- Right half of a toy T-Rex's skull and upper jaw. A child opens it by 15°, and it stays as set.
- Datum: jaw pivot; x forward, y up, z outward from the middle plane.
- Neck: cheek face at z 16.5, with an 8.2 mm bore on the pivot. A slot at radius 11.7, from 90° to 105°, takes a 4 mm stop.
- A wave washer, 8.4 by 16 mm, lies on that face; at 0.5 mm it presses with 25 N.
- The lower jaw, up to 14.6 mm to each side, closes inside.
- Left half: meets at z 0. Its 4.6 mm bosses for 2.3 mm screws stand 1.2 mm proud at (0, 0), (−23, 27), (26, 23) and (66, −9).
- Eye lens: x 2.5 to 43, y −2 to 19.5, lit from behind.
- Soft crest between the halves: 4.15 mm holes at (−11.5, 30.8), (1, 29.8), (14, 27.3).
- Load: 67 N upward at the nose, x 74.
- 50,000 a year.

A thin, detailed shell at 50,000 a year suits injection-moulded ABS. Walls are 2 mm, and the piece opens toward the middle plane.

The cheek ends in a 20 mm cup whose rim sits at z 17, where it presses the washer to 0.5 mm. A tube inside it, 7.9 mm across there, runs through the neck's bore, so one part is both journal and screw well. The other three screws get the same tubes, each with a socket for the left half's boss.

A 4 mm pin enters the stop slot. With 67 N at the nose, two such pins share 67 × 74 / 11.7 = 424 N. Bent over 1.3 mm, each sees about 44 MPa, at the limit of ABS. A rib braces the pin along the load, but this needs a test.

The lens sits in a recess 0.8 mm deep, with a window for the lamp. Three 4 mm posts, braced both ways, hold the crest. The teeth taper outward, so they leave the mould.

CAD program (CadQuery, mm):

```python
"""Head right."""

import math
import cadquery as cq

WALL = 2.0
DRAFT = 1.0
RIB, RIB_DRAFT = 1.3, 0.6
PLAY = 0.3  # on the diameter of a moulded pivot
PILOT_D = 1.8
CLEAR_D = 2.5
WELL_D, TUBE_D, BOSS_D = 4.9, 7.6, 4.6
SPIGOT, SEAT = 1.2, 2.6  # the boss enters the tube by SPIGOT; the head bears SEAT beyond the parting
LEAD_IN = 0.4
WAVE = 0.5  # a wave washer's height in place, where it still springs


def tan(degrees):
    return math.tan(math.radians(degrees))


def polar(radius, degrees, centre=(0, 0)):
    return (centre[0] + radius * math.cos(math.radians(degrees)), centre[1] + radius * math.sin(math.radians(degrees)))


def oblong(x0, y0, x1, y1):
    return [(x0, y0), (x1, y0), (x1, y1), (x0, y1)]


def inset(points, by):
    """A polygon with its edges moved inward: by one distance, or by one for each edge."""
    corners = [cq.Vector(p[0], p[1]) for p in points]
    edges = list(zip(corners, corners[1:] + corners[:1]))
    turn = math.copysign(1, sum(a.cross(b).z for a, b in edges))
    normals = [cq.Vector(a.y - b.y, b.x - a.x).normalized() * turn for a, b in edges]
    by = by if isinstance(by, list) else [by] * len(edges)
    moved = []
    for k, corner in enumerate(corners):
        m, n = normals[k - 1], normals[k]
        c = m.dot(n)
        step = n * by[k] if c > 0.99999 else (m * (by[k - 1] - c * by[k]) + n * (by[k] - c * by[k - 1])) * (1 / (1 - c * c))
        moved.append((corner.x + step.x, corner.y + step.y))
    return moved


def prism(points, z0, z1, draft=DRAFT):
    """The outline at z0, drawn to z1; it narrows on the way by the draft, or widens if that is negative."""
    ends = ((points, z0), (inset(points, (z1 - z0) * tan(draft)), z1))
    return cq.Solid.makeLoft([cq.Wire.makePolygon([cq.Vector(x, y, z) for x, y in outline], close=True) for outline, z in ends], True)


def peg(at, d, z0, z1, draft=DRAFT):
    """A round prism."""
    long = z1 - z0
    if draft:
        body = cq.Solid.makeCone(d / 2, d / 2 - long * tan(draft), long)
    else:
        body = cq.Solid.makeCylinder(d / 2, long)
    return body.moved(cq.Location(cq.Plane((at[0], at[1], z0), xDir=(0.6, 0.8, 0), normal=(0, 0, 1))))


def chamfered(at, d, z0, z1, lead, draft=0):
    """A peg whose end at z0 flares by lead, as the mouth of a hole, or is pointed if that is negative."""
    long, r = z1 - z0, d / 2
    profile = [(0, 0), (r + lead, 0), (r - abs(lead) * tan(draft), abs(lead)), (r - long * tan(draft), long), (0, long)]
    upright = cq.Plane((at[0], at[1], z0), xDir=(0.6, 0.8, 0), normal=(0.8, -0.6, 0))
    return cq.Workplane(upright).polyline(profile).close().revolve(360, (0, 0), (0, 1)).val()


def rib(points, z0=0, z1=40):
    """A rib whose edge has this outline at z0; it thickens toward the wall."""
    return prism(points, z0, z1, -RIB_DRAFT)


def strip(line, width=RIB):
    """The outline of a band that follows a line."""
    there = inset(line, [width / 2] * (len(line) - 1) + [0]) if len(line) > 2 else None
    line = [cq.Vector(*p) for p in line]
    first, last = (cq.Vector(p.y - q.y, q.x - p.x).normalized() * (width / 2) for p, q in (line[:2], line[-2:]))
    steps = [first] + [cq.Vector(*there[k]) - line[k] for k in range(1, len(line) - 1)] + [last]
    steps = [s if s.dot(first) > 0 else s * -1 for s in steps]
    return [(p + s * way).toTuple()[:2] for way in (1, -1) for p, s in list(zip(line, steps))[::way]]


def stop_slot(radius, start, end, pin, z0, z1):
    """A curved slot about the origin, in which a pin stops at the angles start and end."""
    spare = math.degrees(PLAY / 2 / radius)
    a, b, r = start + spare, end - spare, (pin + PLAY) / 2
    middle = (a + b) / 2
    return (
        cq.Workplane("XY", origin=(0, 0, z0))
        .moveTo(*polar(radius + r, a))
        .threePointArc(polar(radius + r, middle), polar(radius + r, b))
        .threePointArc(polar(r, b + 90, polar(radius, b)), polar(radius - r, b))
        .threePointArc(polar(radius - r, middle), polar(radius - r, a))
        .threePointArc(polar(r, a + 270, polar(radius, a)), polar(radius + r, a))
        .close()
        .extrude(z1 - z0)
        .val()
    )


def spokes(radius, z0, z1=40):
    """Two crossed ribs that brace a pivot in its ring."""
    return [rib(oblong(-radius, -RIB / 2, radius, RIB / 2), z0, z1), rib(oblong(-RIB / 2, -radius, RIB / 2, radius), z0, z1)]


def lofted(sections, smooth):
    """Faces through a row of sections: ruled from one to the next, but smooth over the spans (first, last)."""
    faces, k = [], 0
    while k < len(sections) - 1:
        last = dict(smooth).get(k, k + 1)
        if last == k + 1:
            faces += [cq.Face.makeRuledSurface(a, b) for a, b in zip(sections[k], sections[last])]
        else:
            span = cq.Solid.makeLoft([cq.Wire.assembleEdges(edges) for edges in sections[k:last + 1]])
            faces += [face for face in span.Faces() if face.geomType() != "PLANE"]  # without the flat ends
        k = last
    return faces


def hull(frames, smooth=(), wall=0.0):
    """A half body through cross-frames (x0, y0, x1, y1, height, lean, form); lean may be None.

    Each frame stands on the line from (x0, y0) to (x1, y1). The form gives its curves, as poles (share of
    that line, share of the height). With a wall it is the room inside.
    """
    count = len(frames)
    tops, bottoms, heights = [f[:2] for f in frames], [f[2:4] for f in frames], [f[4] for f in frames]
    middles = [(cq.Vector(*a) + cq.Vector(*b)) * 0.5 for a, b in zip(tops, bottoms)]
    if wall:
        outline = inset(tops + bottoms[::-1], wall)
        tops, bottoms = outline[:count], outline[:count - 1:-1]
        run = [sum((b - a).Length for a, b in zip(middles[:k], middles[1:k + 1])) for k in range(count)]
        ridge = inset([*zip(run, heights), (run[-1], -1), (0, -1)], [wall] * count + [0, wall])
        heights = [h for _, h in ridge[:count]]
    sections = []
    for k, (*_, lean, form) in enumerate(frames):
        a, b = cq.Vector(*tops[k]), cq.Vector(*bottoms[k])
        ahead = cq.Vector(a.y - b.y, b.x - a.x).normalized()
        ahead = ahead * math.copysign(1, ahead.dot(middles[min(k + 1, count - 1)] - middles[max(k - 1, 0)]))
        if lean is None:
            lean = {0: 1.5, count - 1: -1.5}.get(k, 0)
        up = (cq.Vector(0, 0, 1) + ahead * tan(lean)) * heights[k]
        runs = [[a + (b - a) * f + up * g for f, g in poles] for poles in form]
        sections.append([cq.Edge.makeLine(*r) if len(r) == 2 else cq.Edge.makeBezier(r) for r in runs])
    faces = lofted(sections, smooth)
    sills = [cq.Edge.makeLine(s[-1].endPoint(), s[0].startPoint()) for s in (sections[0], sections[-1])]
    rim = [e for face in faces for e in face.Edges() if all(abs(e.positionAt(t).z) < 1e-4 for t in (0, 0.5, 1))]
    outlines = ([*sections[0], sills[0]], [*sections[-1], sills[1]], rim + sills)
    caps = [cq.Face.makeFromWires(cq.Wire.assembleEdges(edges)) for edges in outlines]
    return cq.Solid.makeSolid(cq.Shell.makeShell(faces + caps))


def within(skin, *shapes):
    """What lies of these shapes inside the skin."""
    return [s for shape in shapes for s in shape.intersect(skin).clean().Solids()]


def screw_wells(piece, spots, skin):
    """Tubes that take the screws' heads, each with a socket for the other half's boss."""
    piece = piece.fuse(*within(skin, *(peg(at, TUBE_D, 0, 40, -RIB_DRAFT) for at in spots)))
    piece = piece.cut(*(peg(at, WELL_D, SEAT, 40, -RIB_DRAFT) for at in spots),
                      *(chamfered(at, BOSS_D + 0.2, 0, SPIGOT, LEAD_IN) for at in spots))
    return piece.cut(*(peg(at, CLEAR_D, 0, SEAT + 1, 0) for at in spots))


CHEEK_HALF = 16.5
MOUTH_STOP, STOP_PIN = 11.7, 4
SKULL_ROWS = (  # x, top, crease, lower edge of the side, half width
    (-32.5, 31.8, 30.3, 26, 10), (-27.5, 35.3, 30.1, 17.7, 14.6), (-24, 37.7, 30, 7, 17.3), (-16, 37.6, 29, 0, 20.7), (-2, 37, 26.3, -6, 22.3),
    (14, 34.6, 22, -12, 21.6), (30, 29.2, 14.3, -17, 18.8),
    (45, 20.3, 4, -22, 15.2), (56, 11.5, -5.3, -25, 12.3), (63, 5.5, -11.3, -22, 10.2), (71, -4, -12, -19, 6.3), (73.5, -11, -13.3, -16, 3.6))
LIP_LINE = ((-27.5, 15.6), (-23.8, 15.2), (-20, 11.5), (-8, 7), (10.5, -2), (17, -4.5), (29.5, -4.2), (44.5, -9.7), (61.5, -19.7), (63.5, -23))
UPPER_TEETH = ((27.3, 4.8, 4.3), (33.8, 5.2, 6.2), (40, 4.6, 6), (45.8, 4.6, 5.2), (51, 4.2, 4.4), (55.6, 3.4, 3.7), (59.3, 2.6, 1.9))
HEAD_SCREWS = ((-23, 27), (26, 23), (66, -9))
CHEEK_DISC_D, CHEEK_DISC_TOP = 20, 23
EYE = ((2.5, 16), (4.5, 19.5), (10.5, 18), (15, 19), (43, 2), (41, -2), (37.5, -0.5), (33.5, -2), (9.5, 7), (8, 12))
EYE_WINDOW = ((11.5, 8.6), (14.8, 16.3), (34, 4.8), (32, 1.2))
GUM, GUM_LINE = 0.5, ((23.5, -3.5), (29.6, -3.4), (44.8, -8.9), (57.6, -16.4), (57.6, -26), (23.5, -26))  # the teeth stand in from the lips
EYE_SEAT = 0.8
CREST_ROOT, CREST_BASE = 3.8, 7.4
CREST_POSTS, CREST_POST_D = ((-11.5, 30.8), (1, 29.8), (14, 27.3)), 4
CREST_SEAT = ((-23.8, 36), (-23.8, 39), (-18, 40.5), (-11, 41.5), (-2, 41), (2, 38), (2, 34.2), (-14.5, 33.8))


def toothed(line, teeth, way):
    """A lip's line with its teeth standing on it."""
    def height(x):
        (x0, y0), (x1, y1) = next((a, b) for a, b in zip(line, line[1:]) if a[0] <= x <= b[0])
        return y0 + (y1 - y0) * (x - x0) / (x1 - x0)

    points = [p for p in line if all(abs(p[0] - x) > w / 2 + 0.7 for x, w, _ in teeth)]
    for x, w, h in teeth:
        tip = x + 0.1 * way * h
        points += [(x - w / 2, height(x - w / 2)), (tip - w / 4, height(x - w / 5) + way * h), (tip + w / 4, height(x + w / 5) + way * h),
                   (x + w / 2, height(x + w / 2))]
    return sorted(points)


def skull_skin(wall=0.0):
    frames = []
    for k, (x, top, crease, low, half) in enumerate(SKULL_ROWS):
        f, ridge = (top - crease) / (top - low), min(0.05, 0.3 * (top - crease) / (top - low)) * (0.35 if k < 9 else 1)
        chin = (0.98, 0.79) if wall and 4 < k < 9 else (0.9, 0.82)  # the room runs down behind the teeth
        form = ([(0, 0), (ridge, 0.36)], [(ridge, 0.36), (0.25 * f + ridge, 0.62), (f, 1)], [(f, 1), chin], [chin, (1, 0)])
        frames.append((x, top, x, low, half, {0: 6, len(SKULL_ROWS) - 1: -6}.get(k), form))
    return hull(frames[:-1] if wall > 1.2 else frames, smooth=((3, 9),), wall=wall)


def lip_cut():
    """What lies under the lip and its teeth."""
    return prism([*toothed(LIP_LINE, UPPER_TEETH, -1), (63.5, -30), (-27.5, -30)], 0, 25, -RIB_DRAFT)


def crest_slot():
    return [prism(inset([(CREST_SEAT[0][0], 31.5), *CREST_SEAT[1:6], (CREST_SEAT[5][0], 31.5)], -0.15), 0, CREST_BASE + 0.1, RIB_DRAFT),
            prism([(-3, 42), (-3, 30), (30, 24), (52, 7.7), (56.6, 7.7), (58.3, 9.9), (40, 40)], 0, CREST_ROOT + 0.1, RIB_DRAFT)]


def skull_shell(skin, middle, room):
    eye = prism(inset(EYE, -0.15), 11, 26, 0).cut(skin.moved(cq.Location((0, 0, -EYE_SEAT)))).clean()
    gum = prism(GUM_LINE, 4, 25, -RIB_DRAFT).cut(skin.moved(cq.Location((0, 0, -GUM)))).clean()
    piece = skin.cut(*eye.Solids()).cut(*gum.Solids()).cut(room).cut(lip_cut())
    piece = piece.cut(prism(EYE_WINDOW, 10, 26, 0), *crest_slot())
    # palate, and the stop pin with its buttress
    piece = piece.fuse(*within(
        middle, rib(strip([(22.5, -2.4), (30, -2.6), (45, -8.2), (62.5, -18.2)])), peg((0, MOUTH_STOP), STOP_PIN, CHEEK_HALF - 2, 25, 0),
        rib(strip([(-6.5, MOUTH_STOP), (6.5, MOUTH_STOP)]), CHEEK_HALF + 0.3)))
    # the crest's posts, braced both ways right up to its keel
    piece = piece.fuse(*within(
        middle, *(chamfered(at, CREST_POST_D, 0.1, 25, -LEAD_IN, -RIB_DRAFT) for at in CREST_POSTS),
        *(rib(strip([(x, y - 4.5), (x, y + (2.6 if x < 2 else 8))]), CREST_ROOT + 0.15) for x, y in CREST_POSTS),
        rib(strip(CREST_POSTS), CREST_ROOT + 0.25)))
    return piece.cut(*within(room, *(peg(at, PILOT_D, 0, 9, RIB_DRAFT) for at in CREST_POSTS)))


def make_head():
    seat = CHEEK_HALF + WAVE
    skin, middle, room = skull_skin(), skull_skin(WALL / 2), skull_skin(WALL)
    piece = skull_shell(skin, middle, room)
    # cheek disc: a cup whose rim bears on the neck, with a slotted hub
    disc = (
        cq.Workplane("XZ")
        .polyline([(0, seat), (CHEEK_DISC_D / 2, seat), (CHEEK_DISC_D / 2 - 0.1, CHEEK_DISC_TOP - 1.3),
                   (CHEEK_DISC_D / 2 - 1.5, CHEEK_DISC_TOP), (0, CHEEK_DISC_TOP)])
        .close()
        .revolve(360, (0, 0), (0, 1))
    )
    piece = piece.fuse(disc.val())
    piece = piece.cut(peg((0, 0), 14.4, seat - 1, CHEEK_DISC_TOP - WALL), peg((0, 0), 17, seat - 1, seat, 0))
    piece = piece.fuse(*spokes(7.5, seat + 0.3, CHEEK_DISC_TOP - 1))
    hub = peg((0, 0), 10.6, CHEEK_DISC_TOP - 0.5, CHEEK_DISC_TOP + 0.7, 8).cut(prism(oblong(-7, -1.9, 7, 1.9), CHEEK_DISC_TOP, 26, -8))
    piece = piece.fuse(*hub.clean().Solids())
    piece = piece.cut(stop_slot(7, 65, 115, 1.2, CHEEK_DISC_TOP - 0.4, 26))
    piece = screw_wells(piece, [(0, 0)], peg((0, 0), 12, 0, CHEEK_DISC_TOP - 0.5, 0))
    return screw_wells(piece, HEAD_SCREWS, middle)


result = cq.Workplane(obj=make_head())
```
